A 12 kV disconnector has three parallel screw shafts 210 mm apart that must turn together, each through a gear that meshes with intermediate gears midway between the shafts; 600 such gears are needed a year. The gear sits in indoor air on a 20 mm shaft, against a bearing's inner ring of 27 mm whose face is flush with its 56 mm housing; counted from that face, the intermediate gears, of module 2.5 and 105 mm pitch diameter, have their teeth at 2 to 16 mm, the shaft ends at 36 mm and a fixed plate stands at 40 mm. It turns at 240 rpm with up to 6 N m, and if a contact jams it must also keep the shaft from being drawn through the bearing with 2,200 N.

All three shafts must keep step, so this gear matches its neighbours: 42 teeth of module 2.5 give the 105 mm pitch diameter that half the shaft spacing asks for. The teeth carry only 6 N m / 0.0525 m = 114 N, so C45 needs no hardening. The blank is turned, then hobbed on its bore so that the teeth run true to the shaft.

A 26 mm step, 2 mm high, touches only the bearing's inner ring and holds the teeth off the housing.

On the other side a 32 mm hub runs to 36 mm, 4 mm short of the plate. A 5 mm cross pin goes through it at 28 mm, where drill and reamer pass clear of the teeth. The pin also holds the shaft against the 2,200 N: over two sections of 19.6 mm² that is 56 MPa.

CAD program (build123d, mm):

```python
"""Spindle gear."""

import math
from functools import cache
from build123d import *

SIDES = (-1, 1)
CUT = Mode.SUBTRACT


def polar(radius, angle, centre=(0, 0)):
    return centre[0] + radius * math.cos(math.radians(angle)), centre[1] + radius * math.sin(math.radians(angle))


DOWEL_GRIP = 0.03  # a hole that holds a dowel is reamed so much under its size
CROSS_PIN_HOLE = 5 - DOWEL_GRIP
SHAFT_D = 20
GEAR_MODULE, GEAR_TEETH, GEAR_FACE, GEAR_L, GEAR_PIN, BACKLASH = 2.5, 42, (2, 16), 36, 28, 0.15


def prism(sketch, z0, z1, plane=Plane.XY, mode=Mode.ADD):
    """A sketch extruded from z0 to z1 along the plane's normal."""
    extrude(plane.offset(z0) * sketch, amount=z1 - z0, dir=plane.z_dir, mode=mode)


def circles(d, points=((0, 0),)):
    with BuildSketch() as sketch:
        with Locations(*points):
            Circle(d / 2)
    return sketch.sketch


def outline(*corners):
    """A polygon of (u, v), or (u, v, radius) where the corner is round."""
    with BuildSketch() as sketch:
        with BuildLine():
            Polyline(*[c[:2] for c in corners], close=True)
        make_face()
        for u, v, radius in (c for c in corners if any(c[2:])):
            fillet(sketch.vertices().sort_by_distance((u, v, 0))[0], radius)
    return sketch.sketch


def holes(d, z0, z1, points=((0, 0),), plane=Plane.XY):
    prism(circles(d, points), z0, z1, plane, CUT)


def turned(*corners, mode=Mode.ADD):
    """A profile of (diameter, z) or (diameter, z, corner radius), revolved about z."""
    revolve(Plane.XZ * outline(*[(c[0] / 2, *c[1:]) for c in corners]), Axis.Z, mode=mode)


def steps(z0, *lengths, edge=0.5):
    """A stepped shaft from z0: (diameter, the z where it ends) for each step, with chamfered ends."""
    corners, z = [], z0
    for d, end in lengths:
        corners, z = corners + [(d, z), (d, end)], end
    first, last = lengths[0][0], lengths[-1][0]
    turned((0, z0), (first - 2 * edge, z0), (first, z0 + edge), *corners[1:-1], (last, z - edge), (last - 2 * edge, z), (0, z))


def chamfered_bore(d, z0, z1, edge=0.5):
    """A hole on the axis, chamfered at both ends."""
    turned((0, z0), (d + 2 * edge, z0), (d, z0 + edge), (d, z1 - edge), (d + 2 * edge, z1), (0, z1), mode=CUT)


def involute_gear(module, teeth):
    """Teeth of 20 degrees, the first on +x."""
    pitch, pressure = module * teeth / 2, math.radians(20)
    base, root, tip = pitch * math.cos(pressure), pitch - 1.25 * module, pitch + module
    start = max(base, root)

    def half_angle(r):
        a = math.acos(min(1, base / r))
        return math.degrees((math.pi * module / 2 - BACKLASH) / (2 * pitch) + math.tan(pressure) - pressure - math.tan(a) + a)

    radii = [start + (tip - start) * k / 4 for k in range(5)]
    with BuildSketch() as sketch:
        with BuildLine():
            for middle in (360 * k / teeth for k in range(teeth)):
                for s in SIDES:
                    Spline(*[polar(r, middle + s * half_angle(r)) for r in radii])
                    if root < start:
                        Line(polar(root, middle + s * half_angle(start)), polar(start, middle + s * half_angle(start)))
                ThreePointArc(*[polar(tip, middle + s * half_angle(tip)) for s in (-1, 0, 1)])
                ThreePointArc(*[polar(root, middle + a) for a in (half_angle(start), 180 / teeth, 360 / teeth - half_angle(start))])
        make_face()
    return sketch.sketch


def train_gear(bore, hub):
    with BuildPart() as gear:
        prism(involute_gear(GEAR_MODULE, GEAR_TEETH), *GEAR_FACE)
        steps(0, (26, GEAR_FACE[0]), (hub, GEAR_L))
        chamfered_bore(bore, 0, GEAR_L)
        holes(CROSS_PIN_HOLE, -hub, hub, [(0, GEAR_PIN)], Plane.YZ)
    return gear.part


@cache
def make_spindle_gear():
    return train_gear(SHAFT_D, 32)


result = make_spindle_gear()
```
